A hose brings air and two heater wires from a lap unit to a glove. This is the housing of the hose's plug, and the piece that a user with one good hand takes hold of.

- Datum: the plug's front face, on its axis.
- At the front sits an ABS plate of 30.9 x 11.9 mm, 2 mm thick, with 3.9 mm corners. It carries the air barb, the contacts and the snap arms, and needs a firm, permanent joint.
- Behind the plate, two fins 4 x 2 mm stand 12.3 mm either side of the axis and reach 14 mm from the datum.
- The PVC hose, 11 mm in diameter, enters from behind and ends 20 mm from the datum.
- The front goes 3 to 6 mm deep, as the case wall slopes, into a case window of 33.6 x 15.2 mm with 5.3 mm corners.
- Unplugging takes about 20 N, and the hose may be pulled as hard.
- 30,000 a year.

One hollow ABS moulding does it. ABS can be solvent-bonded to the plate and to the PVC hose, so the plug needs no screws.

The outside is 33 x 14.6 mm at the front, which leaves clearance in the window. It narrows slightly over 22 mm and then tapers to 17 x 13.8 mm at the hose, 36 mm from the front. The room inside narrows the same way behind walls of 1.3 mm, so the core draws out through the front and shuts off in the hose's hole.

A recess 31 x 12 mm and 2 mm deep takes the plate flush. The last 4 mm form a solid neck with a bore of 11.06 mm. Its bond has an area of π × 11 × 4 = 138 mm², so a 20 N pull loads it with only 0.15 MPa.

On one broad face three ribs, 10 mm long and about 0.2 mm high, give the thumb a hold. They lie 9 to 14 mm from the front, clear of the window.

The part in build123d (millimetres):

```python
"""Plug grip."""

from build123d import *

HOSE_D = 11
PLUG_NECK = 4
BOND = 0.06
PLUG_WIDE, PLUG_THICK, PLUG_SWELL, PLUG_LONG, PLUG_WALL, PLUG_PLATE = 33, 14, 0.3, 36, 1.3, 2
GRIP_RIBS, GRIP_RIB = (9, 11.4, 13.8), (10, 0.2)  # for the thumb: places; length and height


def pattern(corners):
    """A flat outline with rounded corners."""
    face = Face(Wire.make_polygon([c[:2] for c in corners]))
    for x, y, radius in (c for c in corners if len(c) == 3):
        face = face.fillet_2d(radius, [face.vertices().sort_by_distance((x, y, 0))[0]])
    return face if face.normal_at().Z > 0 else -face


def oblong(x, y, wide, long, radius=0):
    return pattern([(x + i * wide / 2, y + j * long / 2, radius)[:3 if radius else 2] for i, j in ((-1, -1), (1, -1), (1, 1), (-1, 1))])


def rod(d, start, end):
    run = Vector(end) - Vector(start)
    return Solid.make_cylinder(d / 2, run.length, Plane(start, z_dir=run))


def plug_outline(inset=0):
    return oblong(0, 0, PLUG_WIDE - 2 * inset, PLUG_THICK - 2 * inset, 5 - inset)


def plug_body(wall=0):
    rows = [(0, PLUG_WIDE, PLUG_THICK + 2 * PLUG_SWELL), (22, PLUG_WIDE - 1, PLUG_THICK + 0.1), (PLUG_LONG - wall, 17, PLUG_THICK - 0.2)]
    return Solid.make_loft([Pos(0, 0, z) * oblong(0, 0, wide - 2 * wall, thick - 2 * wall, 5 - wall).outer_wire() for z, wide, thick in rows], ruled=True)


with BuildPart() as part:
    add(plug_body())
    for z in GRIP_RIBS:
        y = PLUG_THICK / 2 + PLUG_SWELL * (1 - z / PLUG_LONG) + GRIP_RIB[1] - 1
        add(rod(2, (-GRIP_RIB[0] / 2, y, z), (GRIP_RIB[0] / 2, y, z)))
    add(plug_body(PLUG_WALL).split(Plane.XY.offset(PLUG_LONG - PLUG_NECK), Keep.BOTTOM), mode=Mode.SUBTRACT)
    extrude(plug_outline(1), PLUG_PLATE, mode=Mode.SUBTRACT)
    add(rod(HOSE_D + BOND, (0, 0, PLUG_LONG - PLUG_NECK), (0, 0, PLUG_LONG)), mode=Mode.SUBTRACT)

result = part.part
```
